Design the male pyramid by which a prosthetic knee hangs on the wearer's socket. Heights are in mm from the platform under its dome.
- Receiver: the industry's four-screw type. It needs four flanks at 15°, narrowing downward, 16.4 across at the top, which is at height 21.4.
- Dome: hardened steel with its top at 11.2. It has a bore of 14 up to height 8, and 17.1 above that. The pyramid is held in it against turning and pulled down onto the step.
- Platform: a recess 3 deep and 18.2 wide lies under the dome. The pyramid must be able to shift 2 each way in it.
- An M10 bolt comes from below, reaches height 5.9 and pulls with about 9 kN.
- Load: 1,450 N with 73 N m of bending at height 13, 3 million times, in sweat and rain.
- 1,000 a year.

The neck under the flanks decides this part. With a root radius of 2 mm it is 12.3 mm across at its narrowest. If it took all the bending alone, across its corners, the stress would be 73 N m / (12.3³ / 8.5) = 333 MPa. Stainless 420 tempered to 32 HRC bears that and resists sweat. The blank is turned and the flanks are milled.

The bolt's hole must not weaken that neck. It is drilled flat-bottomed and ends at height 10.5, about 3 mm below the narrowest place, so the neck is solid. The thread is 10.8 mm deep, and the bolt fills 8.5 of it.

The stem is 14.04 mm, a press fit in the dome. It hangs 2.6 mm into the platform's recess, which gains thread length and limits the shift to 2 mm. A 17 mm collar lands on the dome's step and takes the bolt's pull. The top edge is rounded by 1.8 mm.

The model, in OpenSCAD:

```openscad
// Pyramid.

$fn = 96;
eps = 0.01;

LEAD_IN = 0.3;  // chamfer at the shaft end
BOLT_D = 10;
DOME_BORE = 14;
STEM_BELOW = 2.6;
COLLAR_Z = 8;
COLLAR_D = 17;
STEM_D = DOME_BORE + 0.04;  // pressed in, so that the dome holds the pyramid against turning
// a narrow land is left down each corner
PYRAMID_D = 19.4;
PYRAMID_TOP = 21.4;
PYRAMID_WAIST = 14;
PYRAMID_FULL = 17.3;
PYRAMID_ROUND = 1.8;
PYRAMID_AF = 16.4;
FLANK = 15;
FLANK_L = 9.7;
FLANK_ROOT = 2;
// flat-bottomed: it ends in the collar, and the neck stays solid
PYRAMID_TAP = 10.8;
PYRAMID_DRILL = 8.5;
PYRAMID_DRILL_DEPTH = 13.1;

module blank() {
    rotate_extrude()
        polygon(concat(
            [
                [0, -STEM_BELOW],
                [STEM_D / 2 - LEAD_IN, -STEM_BELOW],
                [STEM_D / 2, -STEM_BELOW + LEAD_IN],
                [STEM_D / 2, COLLAR_Z],
                [COLLAR_D / 2, COLLAR_Z],
                [COLLAR_D / 2, PYRAMID_WAIST],
                [PYRAMID_D / 2, PYRAMID_FULL]
            ],
            [for (i = [0 : $fn / 4]) let (a = i * 360 / $fn)
                [PYRAMID_D / 2 - PYRAMID_ROUND * (1 - cos(a)),
                 PYRAMID_TOP - PYRAMID_ROUND * (1 - sin(a))]],
            [[0, PYRAMID_TOP]]
        ));
}

// The top edge of a flank: z is its normal, x runs down it.
module flank_place(k) {
    rotate([0, 0, 90 * k])
        translate([PYRAMID_AF / 2, 0, PYRAMID_TOP])
            rotate([0, 90 + FLANK, 0])
                children();
}

module flank_cutter() {
    rotate([90, 0, 0])
        linear_extrude(height = 2 * PYRAMID_D, center = true)
            hull() {
                polygon([[-3, 0], [FLANK_L, 6], [-3, 6]]);
                translate([FLANK_L - FLANK_ROOT, FLANK_ROOT])
                    circle(r = FLANK_ROOT);
            }
}

module bore(d, depth) {
    translate([0, 0, -STEM_BELOW - eps])
        cylinder(d = d, h = depth + eps);
}

difference() {
    blank();
    for (k = [0 : 3])
        flank_place(k) flank_cutter();
    bore(PYRAMID_DRILL, PYRAMID_DRILL_DEPTH);
    bore(BOLT_D, PYRAMID_TAP);
}
```
